When a delivery robot backs onto its charging station, its contacts give way by up to 8 mm on two spring-loaded plungers, and this bracket guides one of them under the deck. With the datum on the deck's underside above the bracket's middle, and Y along the plunger, four M4 screws come up into the deck at x ±15, y ±11, and the plunger's axis lies 26 mm below. Its ball bushing, 15.9 mm in diameter and 50 mm long behind a 40 × 24 mm flange, bears at y −24.5 and is held by two M4 screws 29 mm apart; an optical switch sits at y 24.5 on two M3 screws 30 mm apart and 15 mm below the deck. The spring presses with up to 13 N, a battery box lies 53 mm below the deck, and 4,000 brackets are needed a year.

Two upright faces 49 mm apart and a flat top make a channel, so I bend it from one laser-cut blank of 3.04 mm S235.  Zinc plating follows.

The channel is 42 mm wide, just over the bushing's flange. The legs hang 40 mm below the deck, far enough to back the whole flange and still 13 mm above the battery box. Their lower corners are cut off by 6 mm.

The near leg has a 16.5 mm hole. That leaves 0.3 mm round the bushing, whose flange should alone set the direction. At the far leg this would be too little: a bend may come out 1° off square, which moves the bushing 0.9 mm there, and the leg would then force it askew. With the 0.3 mm that the bushing can shift in the near hole, that makes 1.2 mm. The far leg's hole is therefore 19 mm, which leaves 1.6 mm all round and still lies between the switch's prongs, 20 mm apart. The far leg carries the switch. The M4 and M3 threads are tapped straight into the legs, and four 4.5 mm holes in the top take the deck screws.

CAD program (CadQuery, mm):

```python
"""Contact guide."""

import cadquery as cq

PLATE = 3.04
CLEAR = {3: 3.4, 3.5: 4, 4: 4.5, 5: 5.5, 6: 6.6, 8: 9}
DECK_Z = 200
CONTACT_Z = 174
GUIDE_L = 49
GUIDE_W = 42
GUIDE_PITCH = (30, 22)
GUIDE_BORE = 16.5
FAR_BORE = 19  # clears the bushing when a bend is 1 degree off square
BUSHING_PITCH = 29
SWITCH_UP = 11
SWITCH_PITCH = 30

axis_z = CONTACT_Z
drop = DECK_Z - axis_z
height = drop + 14

inside = (
    cq.Workplane("XY", origin=(0, 0, -PLATE))
    .box(GUIDE_W, GUIDE_L - 2 * PLATE, height - PLATE, centered=(True, True, False))
    .translate((0, 0, PLATE - height))
    .edges("|X and >Z")
    .fillet(PLATE)
)

guide = (
    cq.Workplane("XY", origin=(0, 0, -height))
    .box(GUIDE_W, GUIDE_L, height, centered=(True, True, False))
    .edges("|X and >Z")
    .fillet(2 * PLATE)
    .edges("|Y and <Z")
    .chamfer(6)
    .cut(inside)
)

guide = (
    guide.copyWorkplane(cq.Workplane("XZ", origin=(0, -GUIDE_L / 2, -drop)))
    .circle(GUIDE_BORE / 2)
    .pushPoints([(-BUSHING_PITCH / 2, 0), (BUSHING_PITCH / 2, 0)])
    .circle(4 / 2)
    .cutBlind(-PLATE)
)

guide = (
    guide.copyWorkplane(cq.Workplane("XZ", origin=(0, GUIDE_L / 2, -drop)))
    .circle(FAR_BORE / 2)
    .pushPoints([(-SWITCH_PITCH / 2, SWITCH_UP), (SWITCH_PITCH / 2, SWITCH_UP)])
    .circle(3 / 2)
    .cutBlind(PLATE)
)

guide = (
    guide.copyWorkplane(cq.Workplane("XY"))
    .rarray(*GUIDE_PITCH, 2, 2)
    .circle(CLEAR[4] / 2)
    .cutBlind(-PLATE)
)

result = guide
```
